This part joins the magnet ring, shaft and propeller hub of a drone's outrunner motor. Heights are from the upper bearing's top face.

- **Shaft:** 12.04 mm seat, pressed in from above. Its 16 mm head rests on the part at +9.
- **Propeller hub:** sits at +9, on four M4 screws at x ±5, y ±14.
- **Magnet ring:** 108 mm outside, 105 mm bore. Its upper edge is at +2, and the bore is free of magnets for 6 mm below that.
- **Coils:** reach −1, between radii 36 and 48.
- **Upper bearing:** the part rests at 0 on its inner ring, 17.1 mm outside, which turns with the shaft. The outer ring and its 36 mm housing also end at 0, and stand still.

It turns at up to 3,200 rpm with 6 N m and 135 N of lift. The coils need cooling air, and rain or wash water must run off. The ring has to run true to the shaft. Build rate: 120,000 a year.

At 120,000 a year a vented disc is best die-cast, here in A380. Casting alone won't hold the ring true, so the shaft bore and the ring's spigot are finished in one chucking.

The spigot is 104.94 mm across and enters the ring by 4 mm, which leaves a thin glue gap and stays clear of the magnets. At 6 N m the joint carries 6,000 / 52.5 = 114 N, little for a bond this long.

The centre is 7 mm thick out to a radius of 20 mm and gives the M4 threads their depth. A small boss continues down to the bearing's inner ring. Outside it the disc is about 3 mm thick and passes the coils with about 4 mm to spare.

Ten openings of about 17.5 × 12.5 mm let air through. The upper face falls toward the rim, so no water stands on it. But the openings take up over half of the way round and lie over the coils, so much of the water drops onto these: the windings must be sealed with varnish or resin.

The model, in build123d:

```python
"""Motor bell. The upper bearing's top face, from which the brief counts heights, is z = 55 (TOWER_TOP).
cast: before machining, with stock and draft on the seats."""

from math import radians, tan
from build123d import *

SHAFT_D = 12
BEARING_W = 8
BEARING_Z = (29, 47)
TOWER_TOP = BEARING_Z[1] + BEARING_W
BELL_D = 108
BELL_SPIGOT = 105
BELL_SEAT = 57
BELL_TOP = 64
HUB_SCREWS = [(x, y) for x in (5, -5) for y in (14, -14)]
CUT = Mode.SUBTRACT


def slope(angle):
    return tan(radians(angle))


def rod(a, b, d):
    a, b = Vector(a), Vector(b)
    return Solid.make_cylinder(d / 2, (b - a).length, Plane(a, z_dir=b - a))


def post(d, z0, z1, draft=0):
    """A round boss or hole, d across at z0, that narrows toward z1 by its draft."""
    if not draft:
        return rod((0, 0, z0), (0, 0, z1), d)
    return Solid.make_cone(d / 2, d / 2 - abs(z1 - z0) * slope(draft), abs(z1 - z0), Plane((0, 0, z0), x_dir=(3, 4, 0), z_dir=(0, 0, z1 - z0)))


def outline(corners, r=0):
    face = Face(Wire.make_polygon(corners))
    return (face.fillet_2d(r, face.vertices()) if r else face).outer_wire()


def oblong(w, l, r, z, y=0):
    return outline([(a * w / 2, y + b * l / 2, z) for a, b in ((1, 1), (-1, 1), (-1, -1), (1, -1))], r)


def slab(w, l, r, z0, z1, draft=0):
    """A block with round corners, w x l at z0, that narrows toward z1 by its draft."""
    if not draft:
        return Solid.extrude(Face(oblong(w, l, r, z0)), (0, 0, z1 - z0))
    less = abs(z1 - z0) * slope(draft)
    return Solid.make_loft([oblong(w, l, r, z0), oblong(w - 2 * less, l - 2 * less, r and r - less, z1)], ruled=True)


def turned(profile, axis=Axis.Z):
    """A solid of revolution from (radius, place along the axis)."""
    points = [(r, 0, s) if axis == Axis.Z else (s, -r, 0) for r, s in profile]
    return Solid.revolve(Face(Wire.make_polygon(points)), 360, axis)


BELL_CROWN = [(BELL_D / 2, BELL_SEAT), (BELL_D / 2 - 0.1, BELL_SEAT + 2), (BELL_D / 2 - 2, BELL_SEAT + 3.5), (24, BELL_TOP - 0.8)]
BELL_UNDER = [(20, BELL_SEAT), (21, BELL_SEAT + 3.4), (49.3, BELL_SEAT + 1), (49.6, BELL_SEAT - 4)]


def bell_vents():
    return [slab(18, 13, 4, BELL_SEAT - 1, BELL_TOP + 1, 3).moved(Rot(0, 0, turn) * Pos(37, 0)) for turn in range(0, 360, 36)]


cast = False

r, spigot, low = SHAFT_D / 2, BELL_SPIGOT / 2 - 0.03, BELL_SEAT - 4
if cast:
    profile = [(BELL_D / 2 + 0.02, BELL_SEAT - 0.5), *BELL_CROWN, (22.7, BELL_TOP + 0.5), (r - 0.9, BELL_TOP + 0.5), (r - 0.4, TOWER_TOP - 0.5), (7.75, TOWER_TOP - 0.5), (9, BELL_SEAT),
               *BELL_UNDER, (spigot + 0.35, low), (spigot + 0.55, BELL_SEAT - 0.5)]
else:
    profile = [*BELL_CROWN, (23.2, BELL_TOP), (r, BELL_TOP), (r, TOWER_TOP), (8, TOWER_TOP), (9, BELL_SEAT), *BELL_UNDER, (spigot - 0.5, low), (spigot, low + 0.5), (spigot, BELL_SEAT)]
with BuildPart() as bell:
    add(turned(profile))
    add(bell_vents(), mode=CUT)
    if not cast:
        with Locations(HUB_SCREWS):
            add(post(4, BELL_SEAT, BELL_TOP), mode=CUT)

result = bell.part
```
